The bare edge of a chiller's cold plate would sweat in a humid room. Three insulating strips surround it, and this is the longest. Datum: centre of the plate's underside.

- The plate with its lid is 180 x 100 mm (x, y) and 13 mm high.
- Two hose connections with 11 mm round collars leave the end at x = -90, at y = ±41. A sensor fitting of 8 mm diameter leaves the side at y = +50, at x = -54. All are 6 mm up and already in place.
- This strip runs from the sensor fitting round the end at x = +90 and back to the collar at y = -41.
- Below lies a soft foam seal, 200 x 114 mm. Outside the plate it stands at least 2 mm above the datum when free.
- Above, a foam sheet of the same outline covers the lid.
- Later a foam sleeve, 26 mm outside and 14 mm inside, comes over each collar. Its end is sealed against the outer face of the strips.
- The plate runs at 10 to 60 °C, in rooms up to 35 °C.
- One per chiller, 2,000 a year.

This strip has to keep room air off the metal, and it goes on after the connections are fitted. A closed ring could not pass them, so it is an open C that is lowered over the plate from above. Closed-cell foam insulates and keeps vapour out. The profile is the same over its whole height, so a steel-rule die cuts it from sheet.

The inside follows the 180 x 100 mm plate. The outside is 200 x 114 mm with 3 mm corners, flush with the foam above and below, which makes the strip 10 mm wide at the ends and 7 mm along the sides.

It is 12 mm high. With its top level with the lid, its underside is 1 mm above the datum, so it sinks at least 1 mm into the seal below and leaves no slit there.

Each end of the C is cut 1 mm long, so the foam presses against the collar and the sensor fitting at their widest point. Over and under these round parts the straight cuts leave gaps. At the collar the hose's sleeve covers them.

At the sensor fitting there is no sleeve. Above it the foam alone leaves a hole 6 mm wide and 3 mm high, which runs 7 mm in to the bare plate and would let room air reach it, so neutral-cure silicone closes the gaps there. Before the strips go on, a bead is pressed in under the fitting from each side, over the full 7 mm, because the slivers there are out of reach afterwards. Once the strips are on, and before the foam sheet, the hole above is filled with the same silicone over the full 7 mm, flush with the top of the strip.

The model, in build123d:

```python
"""Edge foam. Here z = 0 is the strip's underside, 1 mm above the underside of the plate."""

from build123d import *

MODULE_PITCH = 54
PLATE = (180, 100)
JACKET = (200, 114)
EDGE_FOAM_H = 12
CHANNEL_Y = sorted(s * y for s in (-1, 1) for y in (5, 14, 32, 41))
SOCKET_Y = CHANNEL_Y[-1]
SOCKET_Z = 6
BARB_COLLAR = 24
BARB_COLLAR_D = 11
WELL_D = 8
SENSOR_X = -MODULE_PITCH
RIGHT = (1, 0, 0)
LEFT = (-1, 0, 0)
BACK = (0, 1, 0)
CUT = Mode.SUBTRACT


def seat(way, x, y, z):
    """A place whose z axis points the given way."""
    return Plane((x, y, z), x_dir=BACK if way[0] else RIGHT, z_dir=way).location


def lifted(places, z):
    return [place * Pos(0, 0, z) for place in places]


SOCKETS = [seat(LEFT, -PLATE[0] / 2, s * SOCKET_Y, SOCKET_Z) for s in (-1, 1)]
PLATE_SENSOR = seat(BACK, SENSOR_X, PLATE[1] / 2, SOCKET_Z)


def pad(size, z0, z1, at=(Pos(),), r=0, grow=0, taper=0, mode=Mode.ADD):
    """A rectangle with corners of radius r, extruded from z0 to z1."""
    with BuildSketch(*lifted(at, z0)) as sketch:
        w, h = size[0] + grow, size[1] + grow
        RectangleRounded(w, h, r) if r else Rectangle(w, h)
    extrude(sketch.sketch, z1 - z0, taper=taper, mode=mode)


def make_edge_foams():  # a ring all round the plate, in three lengths that close on the barbs and the well
    with BuildPart() as foam:
        pad(JACKET, 0, EDGE_FOAM_H, r=3)
        pad(PLATE, 0, EDGE_FOAM_H, mode=CUT)
        for places, d in ((SOCKETS, BARB_COLLAR_D), ([PLATE_SENSOR], WELL_D)):
            pad((d - 2, 2 * EDGE_FOAM_H), 0, BARB_COLLAR, places, mode=CUT)  # silicone fills the gaps under and over the well
    return foam.solids().sort_by(SortBy.VOLUME)


corner_foam, end_foam, edge_foam = make_edge_foams()

result = edge_foam
```
